A kiosk cabin is lifted by four lugs on its bolted roof. This rail ties the two long sides together at the eaves, beside a pair of those bolts.

- It spans between two side rails, 76.2 mm high, whose inner faces are 2098.4 mm apart; tops and undersides are level.
- A 2.28 mm partition is cut to meet its underside along the middle.
- At each end a 38.1 mm square threaded block sits in the corner between this rail and the side rail. The roof bolt's axis is 19 mm from the face of each.
- Lifting, per bolt: 12.5 kN straight up, or 11 kN with the sling at 60°, turned 30° from the rail's line, which pushes inward along the rail with 4.8 kN.
- One of the two also carries a 500 mm bracket for four busbars on its side.
- The roof's side flanges rest on the last 47 mm of its top at each end; between them, roof plates pass 3 mm above it.
- Outdoor cabin, under the roof; 240 a year.

The rail must stand between the long sides as a strut, and resist the twist from bolts that pull beside it. A closed section does both, so I use S235 box, 50.8 × 76.2 × 3 mm, sawn to 2098.4 mm.

The 76.2 mm height matches the side rails, so the top stays level with theirs under the roof.

With slings at 60°, the push alone gives the rail 4800 N / 708 mm² = 6.8 MPa. It enters at the bolts, 44.4 mm off the rail's middle, so it can also bend the rail sideways with 4800 × 44.4 = 213,000 N mm. That adds 213,000 / 11,600 mm³ = 18 MPa, still far below the 235 MPa at which S235 yields. With upright slings, the bolt pulls 19 + 25.4 = 44.4 mm off the rail's middle. If this rail took all of it, the twist would be 12,500 × 44.4 = 555 N m, and the shear 555,000 / (2 × 47.8 × 73.2 × 3) = 26 MPa. The side rail shares that load, so the true figure is lower.

The flat sides take the threaded blocks and the busbar bracket by welding. No holes are needed, and one piece serves both places.

The part in build123d (millimetres):

```python
"""Cross rail."""

from build123d import *

UPRIGHT = (95.25, 50.8, 3)
RAIL = (50.8, 76.2, 3)
WIDTH = 2200
LENGTH = 3000
WALL_X = WIDTH / 2 - UPRIGHT[1]  # inner face of a side rail, from the cabin's middle


def box_section(w, h, wall):
    with BuildSketch(Plane.YZ) as sketch:
        RectangleRounded(w, h, wall + 2)
        RectangleRounded(w - 2 * wall, h - 2 * wall, 2, mode=Mode.SUBTRACT)
    return sketch.sketch


def pierce(*sketches, depth=2 * LENGTH):
    """Cuts the sketches through the piece that is being built, or to a depth each side of their planes."""
    for sketch in sketches:
        extrude(Pos(sketch.faces()[0].normal_at() * -depth) * sketch, 2 * depth, mode=Mode.SUBTRACT)


def sawn(section, length, *holes):
    """A length of stock along X, about its middle, with its drilled holes."""
    with BuildPart() as bar:
        extrude(section, length / 2, both=True)
        pierce(*holes)
    return bar.part


result = sawn(box_section(*RAIL), 2 * WALL_X)
```
